A robot joint needs a body that holds its drive and carries the next link at right angles. Take the crossing of joint axis and link axis as datum. A 110 mm gear unit enters along the joint axis and is clamped 15.4 mm before the datum by twelve M4 screws on a 102 mm circle, which reach 6.4 mm past that face; a 91 mm motor cup, clocked by a 3 mm dowel 51 mm off the axis opposite the link, passes on to the far side, where a 96 mm circuit board lies 44 mm beyond the datum and must be easy to reach. The link has a 100 mm spigot with sixteen M4 radial threads, their circle 70 mm from the joint axis, and a slot for a 3 mm dowel. Wires in a bundle of 6 x 4 mm, with their plug's contacts, cross from link to board. A cap closes the board room, with a foam gasket on the body's rim. At the other end the gear's output flange turns in the 110 mm bore, where its sealing ring runs 58 to 61 mm before the datum. Peak torque is 150 N m, and a brake that catches the joint at speed can bring 305 N m. Water splashes the outside, and 600 are made a year.

Two barrels that meet in a T, with rooms inside, suit a casting. At 600 a year a sand mould with one core fits better than a die. Bores and faces are machined afterwards, and the outside is powder-coated against splashes.

- **Ledge:** 8 mm thick with a 93 mm opening. The motor cup passes through it, and the gear's screws find their thread in it. At 150 N m each of the twelve passes on 150 / 0.051 / 12 = 245 N, and at the brake's 305 N m it is 305 / 0.051 / 12 = 498 N.
- **Walls:** 3 mm round the gear and 4 mm round the electronics, in a 116 mm barrel.
- **Branch:** a 100 mm socket with sixteen countersunk holes, in a rebate where a band can cover the screws.
- **Window:** 30 x 32 mm between branch and board room, for the wires and their contacts.
- **Rim:** cut at 24°. It stands 58 mm high on the branch side, above the branch's 56 mm radius, and falls to 6 mm opposite, which opens the board to hands from the side.

The part in CadQuery (millimetres):

```python
"""Large housing."""

import math
import cadquery as cq

SHOULDER_OFFSET = 138
DOWEL_GRIP = 0.02
DOWEL_PLAY = 0.02
LEAD_IN = 0.5
CLEARANCE = {2.5: 2.9, 3: 3.4, 4: 4.5, 5: 5.5, 6: 6.6, 8: 9}
FLAT_HEAD, FLAT_SINK = 2.24, 0.2  # ISO 10642 head in diameters, and how far it lies under a round face
DOWEL = 3

# the seam on the branch: z = 0 is the middle of band and screws, +z the spigot's side
band_w = 10
lip_d = 108
spigot_d = 100
screw = 4
count = 16
lip_end = band_w / 2 + 2
socket_floor = -0.5 - band_w / 2
SEAM_DOWEL_Z = -1.5

# housing and cap
body_d = 116
branch_d = 112
blend = 3.5
seam_z = -68
rim_z = 32
rim_slope = 24
cap_top = 66
wall = 4
ledge_t = 8
window = (30, 32)  # width, height
# strain wave gear, hat type, with its crossed roller bearing
gear_d = 110
gear_pcd = 102
gear_screws = 12
race_w = 22
brim_t = 2
spline_z = -55
spline_w = 11
# frameless motor
stator_d = 85

COVER_T = 1.6
CARRIER_FLANGE = 3
WINDOW_Z = -4

reach = SHOULDER_OFFSET + seam_z  # from a housing's axis to the band on its branch
skirt_z = seam_z + band_w / 2 + 0.5
carrier_z = spline_z + spline_w + race_w + brim_t + COVER_T
ledge_z = carrier_z + CARRIER_FLANGE
carrier_d = stator_d + 6


def tan(angle):
    return math.tan(math.radians(angle))


def branch_plane(x):
    return cq.Plane(origin=(x, 0, 0), xDir=(0, 0, 1), normal=(1, 0, 0))


def is_blend_edge(edge):
    return edge.geomType() not in ("CIRCLE", "LINE")


def housing_skin():
    """Barrel and branch with their blend."""
    end = reach + lip_end
    branch = cq.Workplane(branch_plane(0)).circle(branch_d / 2).extrude(reach + 20)
    skin = (
        cq.Workplane("XY", origin=(0, 0, skirt_z - 20))
        .circle(body_d / 2)
        .extrude(2 * cap_top - skirt_z)
        .union(branch)
        .edges()
        .filter(is_blend_edge)
        .fillet(blend)
    )
    # skirt, sloping rim and the branch's end
    limits = (
        cq.Workplane("XZ", origin=(0, body_d, 0))
        .polyline([
            (-body_d, skirt_z),
            (end, skirt_z),
            (end, rim_z + end * tan(rim_slope)),
            (-body_d, rim_z - body_d * tan(rim_slope)),
        ])
        .close()
        .extrude(2 * body_d)
    )
    return skin.intersect(limits)


def housing_room():
    """Gear bore with its lead-in, ledge and electronics room."""
    inside, gear, ledge = body_d / 2 - wall, gear_d / 2, carrier_d / 2 + 1
    over = ledge_z + ledge_t
    top = rim_z + body_d / 2 * tan(rim_slope) + 1
    return (
        cq.Workplane("XZ")
        .moveTo(0, skirt_z)
        .lineTo(gear + LEAD_IN, skirt_z)
        .lineTo(gear, skirt_z + LEAD_IN)
        .lineTo(gear, ledge_z)
        .lineTo(ledge, ledge_z)
        .lineTo(ledge, over)
        .lineTo(inside - 2, over)
        .tangentArcPoint((2, 2))
        .lineTo(inside, top)
        .lineTo(0, top)
        .close()
        .revolve(360, (0, 0, 0), (0, 1, 0))
    )


def branch_pocket():
    barrel = cq.Workplane("XY").cylinder(2 * body_d, body_d / 2).rotate((0, 0, 0), (0, 0, 1), 180)
    return (
        cq.Workplane(branch_plane(0))
        .circle(spigot_d / 2 - 2)
        .extrude(reach + lip_end + 1)
        .cut(barrel)
        .edges()
        .filter(is_blend_edge)
        .fillet(2)
    )


def cable_window():
    return (
        cq.Workplane("YZ", origin=(body_d / 2 - wall - 8, 0, WINDOW_Z + window[1] / 2))
        .rect(*window)
        .extrude(wall + 10)
        .edges("|X")
        .fillet(5)
    )


def cut_socket(body):
    """The socket's bore and its countersunk holes."""
    r = spigot_d / 2
    bore = (
        cq.Workplane("XY", origin=(reach, 0, 0))
        .polyline([(socket_floor, 0), (socket_floor, r), (lip_end - LEAD_IN, r), (lip_end, r + LEAD_IN), (lip_end, 0)])
        .close()
        .revolve(360, (0, 0, 0), (1, 0, 0))
    )
    return drill_lip(body.cut(bore))


def drill_lip(body):
    """The countersinks run on 1 mm above the lip, and scallop the shoulder beside it."""
    hole = CLEARANCE[screw] / 2
    mouth = FLAT_HEAD * screw / 2 + FLAT_SINK + 1
    through = (lip_d - spigot_d) / 2 + 2
    top = lip_d / 2 + 1
    countersunk = (
        cq.Workplane("XZ", origin=(reach, 0, 0))
        .polyline([(0, top - through), (hole, top - through), (hole, top - (mouth - hole)), (mouth, top), (0, top)])
        .close()
        .revolve(360, (0, 0, 0), (0, 1, 0))
    )
    for k in range(count):
        body = body.cut(countersunk.rotate((0, 0, 0), (1, 0, 0), 360 * (k + 0.5) / count))
    dowel = (
        cq.Workplane("XY", origin=(reach + SEAM_DOWEL_Z, 0, top))
        .circle((DOWEL - DOWEL_GRIP) / 2)
        .extrude(-through)
    )
    return body.cut(dowel)


housing = housing_skin().cut(housing_room()).cut(branch_pocket()).cut(cable_window())

# the band's rebate
rebate = (
    cq.Workplane(branch_plane(reach - band_w / 2))
    .circle(body_d / 2 + 2)
    .circle(lip_d / 2)
    .extrude(band_w / 2 + lip_end + 1)
)
housing = cut_socket(housing.cut(rebate))

gear_holes = (
    cq.Workplane("XY", origin=(0, 0, ledge_z))
    .polarArray(gear_pcd / 2, 180 / gear_screws, 360, gear_screws)
    .circle(screw / 2)
    .extrude(ledge_t + 2)
)
carrier_dowel = (
    cq.Workplane("XY", origin=(-gear_pcd / 2, 0, ledge_z))
    .circle((DOWEL + DOWEL_PLAY) / 2)
    .extrude(ledge_t + 2)
)

result = housing.cut(gear_holes).cut(carrier_dowel)
```
